The robot's two half arms are built separately and joined last, at the elbow. By then no tool can reach inside. This piece makes that joint.

It is fixed first to the elbow housing, while its other side is still open. Datum is the housing's face: Ø90, with a Ø84 recess 2 mm deep, ten M3 threads on a 74 mm circle at 18° and every 36° after, and a 3 mm dowel at 180°. The upper arm then slides over you. It is a tube with an Ø80 bore, ends 0.2 mm short of the housing's face, and has ten holes for countersunk M4 screws at 11 mm, every 36° from 0°. You may reach up to 25 mm into it.

A bundle of wires passes through the middle. The joint bends with 107 N m at peak. Count on 1,000 a year.

Two sets of screws, one along the axis and one across it, have to share a short ring. They alternate: the M3 sit at 18° and every 36°, the M4 midway between them.

I turn the ring from 6061 tube. A Ø84 pilot fits the housing's recess; behind it the ring is Ø80, 0.035 mm under the arm's bore in radius, and 20 mm long. The bore is Ø62, for the wires.

For the M3 heads I mill ten notches, 7 mm wide, down to 5 mm above the face. They are open to the outside, which is simple to cut, and the arm tube covers them later. Between them stand ten lands about 18 mm wide and 9 mm thick, so each M4 has 9 mm of metal to be tapped.

In bending, the most loaded M4 takes 2 × 107,000 / (10 × 40) = 535 N, which is modest for that size.

The part in CadQuery (millimetres):

```python
"""Coupling ring. Screwed to the elbow housing, whose face is at z = 0; the upper arm slides over it from +z and is screwed on from the side."""

import cadquery as cq

R = 45
BEARING_R = 41
SEAT_R = R - 3  # the pilot of every link seat
BOLT_R = BEARING_R - 3
LINK_R = BOLT_R - 1
BORE_R = 31
SEAT_FIT = 0.035
LEAD_IN = 0.5
SEAT_DEPTH = 2
FLANGE_TOP = 5
LINK_ANGLES = range(18, 360, 36)
DOWEL_D = 3
DOWEL_HOLE = 5
NOTCH_W = 7
UPPER_BORE_R = 40
COLLAR_W = 20
COUPLING_Z = 11
COUPLING_ANGLES = range(0, 360, 36)

COUPLING_PROFILE = [(BORE_R, -SEAT_DEPTH), (SEAT_R - SEAT_FIT, -SEAT_DEPTH), (SEAT_R - SEAT_FIT, 0.2), (UPPER_BORE_R - SEAT_FIT, 0.2),
                    (UPPER_BORE_R - SEAT_FIT, COLLAR_W), (BORE_R, COLLAR_W)]

ring = (
    cq.Workplane("XZ")
    .polyline(COUPLING_PROFILE)
    .close()
    .revolve(360, (0, 0, 0), (0, 1, 0))
    .faces("<Z or >Z")
    .edges()
    .chamfer(LEAD_IN)
)

# the screw and dowel holes of the flange that goes into the link seat
screw_holes = (
    cq.Workplane("XY", origin=(0, 0, FLANGE_TOP))
    .polarArray(LINK_R, LINK_ANGLES[0], 360, len(LINK_ANGLES))
    .circle(3.4 / 2)
    .extrude(-(FLANGE_TOP + SEAT_DEPTH))
)
dowel_hole = (
    cq.Workplane("XY", origin=(-LINK_R, 0, -SEAT_DEPTH))
    .circle((DOWEL_D + 0.1) / 2)
    .extrude(DOWEL_HOLE)
)

# slots that run outward; here they make room for the M3 heads
notches = (
    cq.Workplane("XY", origin=(0, 0, FLANGE_TOP))
    .polarArray(LINK_R + 10, LINK_ANGLES[0], 360, len(LINK_ANGLES))
    .slot2D(20 + NOTCH_W, NOTCH_W)
    .extrude(COLLAR_W)
)

ring = ring.cut(screw_holes).cut(dowel_hole).cut(notches)

coupling_hole = cq.Workplane("YZ", origin=(UPPER_BORE_R, 0, COUPLING_Z)).circle(4 / 2).extrude(-10)
for angle in COUPLING_ANGLES:
    ring = ring.cut(coupling_hole.rotate((0, 0, 0), (0, 0, 1), angle))

result = ring
```
